A quadcopter's lithium pouch is to be shut in a hard case that pupils slide in and pull out from the rear. You design the case's lower part. Datum: craft's centre at floor level, rear toward +y, mm.

The cell needs room for 20.5 x 27.5, and 8.2 in height when swollen. A lid of the same material is welded on at z 12.7; its inner roof is at z 13.9. A contact board, 15.4 x 4 x 0.8, stands upright in the nose, centred at z 10.65. Two ribs under the lid, at x ±7.4, back it up from y −10.45 to −8.75; they end at z 9.7, above the cell's protection board, which is 3.5 high and makes up the front 2 mm of the 27.5. Spring pins reach its two pads from the front, at x ±1.27 and ±3.81, z 11.2.

The craft's bay has its floor at z 5.1 and is 22.2 wide there, opening by 0.7 degrees a side. Its front wall stops the case at y −11.9. A hook 0.7 high and 6 wide rises from the floor at y 18.15 and must catch the case squarely. Lips overhead, to y 16.6, reach in to x ±9.9, where their undersides are at z 14.4 and fall outward at 45 degrees; they should refuse a case put in backwards. 20,000 a year, room air, frequent handling.

A cell 20.5 mm wide in a bay of 22.2 mm leaves little for walls and play. The walls are 0.6 mm, which nylon fills well and which flex in a pupil's hand without cracking. The tray is 21.8 mm wide at its floor, with 0.2 mm of play a side, and its sides lean by the bay's own 0.7 degrees, which also serves as mould draft.

The front corners are rounded to 3 mm to lead it in. At the rear a square heel, 8 mm wide, gives the hook a full face at y 17.7; the 0.45 mm gap takes up the nylon's swelling. The rear wall rises above the rim with square corners, which strike the lips if the case goes in backwards.

The contact board drops into a slot with one cut corner, so it can't be turned round, and two windows, 4.3 mm wide, open onto its pads. The slot is open toward the cell; there the lid's two ribs hold the board against the spring pins. A fin with three round ribs runs back to y 26 as the pull.

CAD program (build123d, mm):

```python
"""Battery tray."""

import math
from build123d import *

PLAY = 0.1  # a side, between mouldings that are laid together
TRAY_HALF, TRAY_FRONT, TRAY_REAR, TRAY_UNDER, TRAY_RIM, LID_TOP = 10.9, -11.9, 17.7, 5.1, 12.7, 14.5
PACK_WALL = 0.6
PACK_DRAFT = 0.7
PACK_NOSE = 3
PACK_CORNER = 0.8
RIM_HALF = TRAY_HALF + (TRAY_RIM - TRAY_UNDER) * math.tan(math.radians(PACK_DRAFT))
GRIP_END, GRIP_UNDER, GRIP_THICK, GRIP_RIB, GRIP_PITCH = 26, 6.4, 0.75, 1.3, 2.3  # ribbed fin to pull it by
LATCH_TIP = 8
POWER_Z = 11.2
POWER_PITCH = 2.54
POWER_PAD, POWER_PAD_HIGH = 4.3, 2.2
PACK_PLATE, PACK_PLATE_Z = (15.4, 4), TRAY_RIM - 2.05  # width and height of the board that carries them; height of its middle
BOARD = 0.8
PLATE_KEY = 0.9


def block(x0, x1, y0, y1, z0, z1):
    return Solid.make_box(x1 - x0, y1 - y0, z1 - z0, Plane((x0, y0, z0)))


def notch(plane, wide, deep, corner, long):
    """A U-shaped way through a wall: from the plane's origin, deep along its y and long along its z."""
    with BuildPart() as way:
        with BuildSketch(plane) as outline:
            Rectangle(wide, deep, align=(Align.CENTER, Align.MIN))
            fillet(outline.vertices().group_by(Axis.Y)[-1], corner)
        extrude(amount=long)
    return way.part


def plate_outline(size):
    half, high = size[0] / 2, size[1] / 2
    return [(-half, -high), (half - PLATE_KEY, -high), (half, PLATE_KEY - high), (half, high), (-half, high)]


def plate_slot(size, plane):
    """A contact board drops into it from above and stands on its keyed floor."""
    with BuildPart() as slot:
        with BuildSketch(plane):
            Polygon(*[(u, v if v < 0 else v + 3) for u, v in plate_outline(size)], align=None)
            offset(amount=PLAY / 2, kind=Kind.INTERSECTION)
        extrude(amount=BOARD + PLAY)
    return slot.part


def pack_plan(z, inset=0.0, rear=TRAY_REAR):
    """The case's outline at height z."""
    inset -= (z - TRAY_UNDER) * math.tan(math.radians(PACK_DRAFT))
    with BuildSketch(Plane.XY.offset(z)) as plan:
        with Locations((0, (TRAY_FRONT + rear) / 2)):
            Rectangle(2 * (TRAY_HALF - inset), rear - TRAY_FRONT - 2 * inset)
        fillet(plan.vertices().group_by(Axis.Y)[-1], PACK_CORNER - inset)
        fillet(plan.vertices().group_by(Axis.Y)[0], PACK_NOSE - inset)
    return plan.sketch


PACK_PLATE_AT = Plane((0, TRAY_FRONT + PACK_WALL + BOARD, PACK_PLATE_Z), x_dir=(1, 0, 0), z_dir=(0, -1, 0))
FLOOR = TRAY_UNDER + PACK_WALL


def tray_room():
    """For the cell, the contact board between its two brackets, and the windows in front of its pads."""
    half, back = PACK_PLATE[0] / 2, PACK_PLATE_AT.origin.Y
    with BuildPart() as room:
        extrude(pack_plan(FLOOR, PACK_WALL), amount=TRAY_RIM - FLOOR, taper=-PACK_DRAFT)
        add([block(*sorted((side * (half - 1.3), side * TRAY_HALF)), TRAY_FRONT, back, FLOOR, TRAY_RIM) for side in (1, -1)], mode=Mode.SUBTRACT)
        add(plate_slot(PACK_PLATE, PACK_PLATE_AT))
        deep = TRAY_RIM - POWER_Z + POWER_PAD_HIGH / 2
        add([notch(Plane((side * POWER_PITCH, back - 0.4, TRAY_RIM), (-1, 0, 0), (0, -1, 0)), POWER_PAD, deep, 0.4, 2) for side in (1, -1)])
    return room.part


back = TRAY_REAR - PACK_WALL + PLAY
with BuildPart() as tray:
    extrude(pack_plan(TRAY_UNDER), amount=TRAY_RIM - TRAY_UNDER, taper=-PACK_DRAFT)
    fillet(tray.faces().sort_by(Axis.Z)[0].edges(), PACK_CORNER - PLAY)
    add(block(-LATCH_TIP / 2, LATCH_TIP / 2, back - 0.5, TRAY_REAR, TRAY_UNDER, FLOOR + 0.3))  # a square heel for the hook
    with BuildSketch(Plane.XY.offset(GRIP_UNDER)):
        with Locations((0, back + 0.2)):
            Rectangle(GRIP_THICK, GRIP_END - back - 1, align=(Align.CENTER, Align.MIN))
        with Locations(*[(0, GRIP_END - GRIP_RIB / 2 - k * GRIP_PITCH) for k in range(3)]):
            Circle(GRIP_RIB / 2)
    extrude(amount=TRAY_RIM - GRIP_UNDER, taper=-PACK_DRAFT)
    add(tray_room(), mode=Mode.SUBTRACT)
    add(block(PACK_WALL - RIM_HALF, RIM_HALF - PACK_WALL, back, back + PACK_WALL - 0.02, TRAY_RIM, LID_TOP))  # the rear wall's square corners don't pass the lips

result = tray.part
```
